Design the lower half of a housing for the two wheel drives on one axle line of a toy tank. Upper and lower halves together come to 400,000 a year. Measured from the hull's middle plane and the axle line, each side has a 5 mm steel axle that starts 7 mm out and carries its wheel at 72.5 mm, with up to 51 N acting at 82.5 mm. The wheel's inner face is at 54.9 mm; its driver, pressed on the axle, starts at 52.3 mm. The toy's body comes down over the axles: its sides, between 47 and 52 mm out, have notches 8.8 mm wide at the top that end 4.4 mm above the axle line. Two gears turn on 2 x 16 mm pins, 24.5 and 12.5 mm from the axle, and fill 31.2 to 38.3 and 34.7 to 41.8 mm. The axle's own gear fills 38.5 to 43.4 mm. The motor, 20 mm across with flats 15 mm apart and 25 mm long, has its front face at 29.5 mm and its shaft 36.5 mm from the axle. The housing stands on two 4.4 mm chassis posts at ±15 mm, 14 mm from the axle, ending 1.6 mm below it, and on two chassis ribs that end 11.5 mm below it, one under the motors, 39.5 mm from the axle, the other 8 mm from the axle on its far side.

The seam runs through all the shafts, so motors, gears and axles are simply laid in. The layout is symmetrical about the middle plane, so the same piece turned over is the upper half, and one ABS mould serves both.

The wheel hangs outside, so the axle's outer bearing is pushed out on a boss to 52 mm, close to the wheel. There it takes 51 × 73.5/39 = 96 N on 5 x 8.4 mm, about 2.3 MPa. The wheel pushes it up, so the body's notch, 0.1 mm above the boss, backs it. A 3 mm rib holds the inner end. Bores are 5.2 mm for running play.

Each pin lies in two ribs, one on either side of its gear, which also keep the gear in place. Ribs stop the motors' backs, and a middle wall keeps their terminals apart. Two wells take the chassis posts from below and the screw heads from above, so two screws clamp both halves and fix them to the chassis. Walls are 1.2 mm.

The part in FreeCAD (millimetres):

```python
"""Gear case. The lower half, its seam at z = 0, the axles on X. The upper half is the same piece, turned over about Y."""

import FreeCAD as App
import Part
from FreeCAD import Vector
from math import radians, tan

DRAFT = 1.0
PIN_DRAFT = 0.6
CLEAR = 2.6
WELL_D = 5.0
WELL_OUT = 7.4
PIN_D = 2
AXLE_D = 5
MODULE = 0.5
FACE = 3
STEP = 3.5
PINION_Z, WHEEL_Z, OUTPUT_Z = 12, 36, 38
STAGE = MODULE * (PINION_Z + WHEEL_Z) / 2
LAST_STAGE = MODULE * (PINION_Z + OUTPUT_Z) / 2
MOTOR_FLAT = 15
MOTOR_L = 25
MOTOR_FACE, FIRST_GEAR, CASE_HALF, CASE_HIGH, CASE_WALL = 29.5, 31.5, 44.8, 10.3, 1.2
MOTOR_AT = LAST_STAGE + 2 * STAGE
CASE_SCREWS = [(-15, 14), (15, 14)]
AXLE_FROM = 7
AXLE_BOSS = 52
AXLE_BOSS_HALF = 4.3
GEAR_PIN_L = 16
MOTOR_LEAD_X = 3.4


def inset(rect, by):
    """The rectangle (x0, y0, x1, y1) with each edge moved inward."""
    x0, y0, x1, y1 = rect
    return (x0 + by, y0 + by, x1 - by, y1 - by)


def lean(height, draft=DRAFT):
    return height * tan(radians(draft))


def block(rect, z0, z1, draft=DRAFT):
    """Extrudes a rectangle from z0 to z1; it narrows on the way by the draft."""
    ends = [(z0, rect), (z1, inset(rect, lean(abs(z1 - z0), draft)))]
    (z_low, low), (z_top, top) = sorted(ends)
    # a wedge grows along y, so it is drawn lying down and turned to point along -z
    wedge = Part.makeWedge(top[0], -z_top, top[1], low[1], low[0],
                           top[2], -z_low, top[3], low[3], low[2])
    return wedge.rotated(Vector(0, 0, 0), Vector(1, 0, 0), -90)


def pair(rect, z0, z1, draft=DRAFT):
    """A block and its twin on the other side of the YZ plane."""
    x0, y0, x1, y1 = rect
    return [block(rect, z0, z1, draft), block((-x1, y0, -x0, y1), z0, z1, draft)]


def post(d, z0, z1, at=(0, 0), draft=PIN_DRAFT):
    """A round boss or pocket from its root at z0 up to its tip at z1, where it is d across."""
    return Part.makeCone(d / 2 + lean(z1 - z0, draft), d / 2, z1 - z0, Vector(at[0], at[1], z0))


def bore(d, x0, x1, y=0):
    """A round hole along X, in the seam."""
    return Part.makeCylinder(d / 2, abs(x1 - x0), Vector(min(x0, x1), y, 0), Vector(1, 0, 0))


GEAR_PINS = (LAST_STAGE + STAGE, LAST_STAGE)  # from the axle: the first compound gear, the second
GEAR_PIN_END = CASE_HALF - 1


def case_wire_notches():
    return pair((MOTOR_LEAD_X - 1.6, MOTOR_AT + 6, MOTOR_LEAD_X + 1.6, MOTOR_AT + 12), 0, -5.6, 4)


room = (CASE_WALL - CASE_HALF, -CASE_HIGH - 0.3, CASE_HALF - CASE_WALL, MOTOR_AT + MOTOR_FLAT / 2 + 0.3)
floor, flat = -CASE_HIGH - 0.5, MOTOR_AT - MOTOR_FLAT / 2 - 0.15

inside = []
inside += pair((MOTOR_FACE, room[1] - 0.5, MOTOR_FACE + 1.6, room[3] + 0.5), floor, 0, PIN_DRAFT)
inside += pair((AXLE_FROM + 0.5, room[1] - 0.5, AXLE_FROM + 3.5, 5), floor, 0, PIN_DRAFT)
inside += pair((0, flat - 1.4, MOTOR_FACE - 5.5, flat), floor, 0, PIN_DRAFT)
# a wall parts the two motors' tabs, and a rib stops each motor's back
inside.append(block((-0.7, flat - 1.4, 0.7, room[3] + 0.5), floor, 0, PIN_DRAFT))
inside += pair((0, MOTOR_AT - 0.7, MOTOR_FACE - MOTOR_L - 0.1, MOTOR_AT + 0.7), floor, -5.6, PIN_DRAFT)
# each compound gear runs between two ribs, in which its pin lies
for k, y in enumerate(GEAR_PINS):
    near = FIRST_GEAR + k * STEP
    inside += pair((GEAR_PIN_END - GEAR_PIN_L - 1.3, y - 1.9, near - 0.4 if k else MOTOR_FACE + 1, y + 1.9), floor, 0, PIN_DRAFT)
    inside += pair((near + FACE + STEP + 0.4, y - 1.9, CASE_HALF - 0.5, y + 1.9), floor, 0, PIN_DRAFT)
inside += pair((CASE_HALF - 0.6, -AXLE_BOSS_HALF, AXLE_BOSS, AXLE_BOSS_HALF), 0, -AXLE_BOSS_HALF)  # the axle's outer bearing, close to the wheel; the body's side backs it

case = block(inset(room, -CASE_WALL), 0, -CASE_HIGH - CASE_WALL)
case = case.cut(block(room, 0, -CASE_HIGH))
wells = [post(WELL_OUT, floor, 0, at) for at in CASE_SCREWS]
case = case.multiFuse(inside + wells).removeSplitter()

holes = []
for at in CASE_SCREWS:
    holes.append(post(WELL_D - 0.1, floor - 2, -1.6, at))
    holes.append(Part.makeCylinder(CLEAR / 2, 2, Vector(at[0], at[1], -2)))
holes.append(bore(AXLE_D + 0.2, -AXLE_BOSS, AXLE_BOSS))
for way in (-1, 1):
    holes.append(bore(AXLE_D + 1.2, way * (MOTOR_FACE - 1), way * (MOTOR_FACE + 2)))
    holes.append(bore(6.2, way * (MOTOR_FACE - 1), way * (MOTOR_FACE + 2), MOTOR_AT))
    for y in GEAR_PINS:
        holes.append(bore(PIN_D + 0.05, way * (GEAR_PIN_END - GEAR_PIN_L - 0.1), way * (GEAR_PIN_END + 0.1), y))
holes += case_wire_notches()
for tool in holes:
    case = case.cut(tool)

result = case.removeSplitter()
Part.show(result)
```
